Two of these carry the fixed core of a contactor's magnet, one on each side, and soften the blow when the armature lands, up to 200 times an hour. Each fills a pocket that is 11.2 mm wide and 6.2 mm deep from the core's side to the end wall, with 11.4 mm between its floor and the coil former above; the pocket's side walls are only 9.4 mm high, and a 4 mm steel pin stands 5.5 mm out of the core with its axis 5.7 mm above the floor. The core must sit without rattle and ride 1.2 mm up or down before it meets plastic, while the closed magnet pulls each pin towards the former with 33 N; the core is slightly oily and may reach 125 °C, and the yearly need is 400,000.

Heat and oil settle the material: natural rubber would harden at 125 °C and swell in oil, while HNBR stands both. It is pressed and cured in a shut mould.

The block is 13 mm high when free and goes into 11.4 mm, a squeeze of 1.6 / 13 = 12%. That preload takes out the rattle in both directions. The displaced rubber can bulge over the pocket's side walls, which end 2 mm below the former.

A 4 mm hole through the middle takes the pin. Fitted, 3.7 mm of rubber lies above and below it, and 2.5 mm is left after the core's full 1.2 mm ride, so the pin never strikes through. The steady 33 N presses on the rubber with 33 / (4 x 5.4) = 1.5 MPa.

At 11 x 6 mm the block slips into its pocket with 0.2 mm to spare each way. The hole is central and both faces are alike, so either may face the core.

The part in FreeCAD (millimetres):

```python
"""Buffer. Drawn free, with the origin on the pin's axis and z towards the coil former; the pocket's floor and the former squeeze it by 12 %"""

import FreeCAD as App
import Part
from FreeCAD import Vector

PIN_D = 4
BUFFER = (6, 11, 13)

x, y, z = BUFFER
buffer = Part.makeBox(x, y, z, Vector(-x / 2, -y / 2, -z / 2))
buffer = buffer.makeFillet(1, [e for e in buffer.Edges if e.BoundBox.XLength > x / 2])
buffer = buffer.cut(Part.makeCylinder(PIN_D / 2, x, Vector(-x / 2, 0, 0), Vector(1, 0, 0)))

result = buffer
Part.show(result)
```
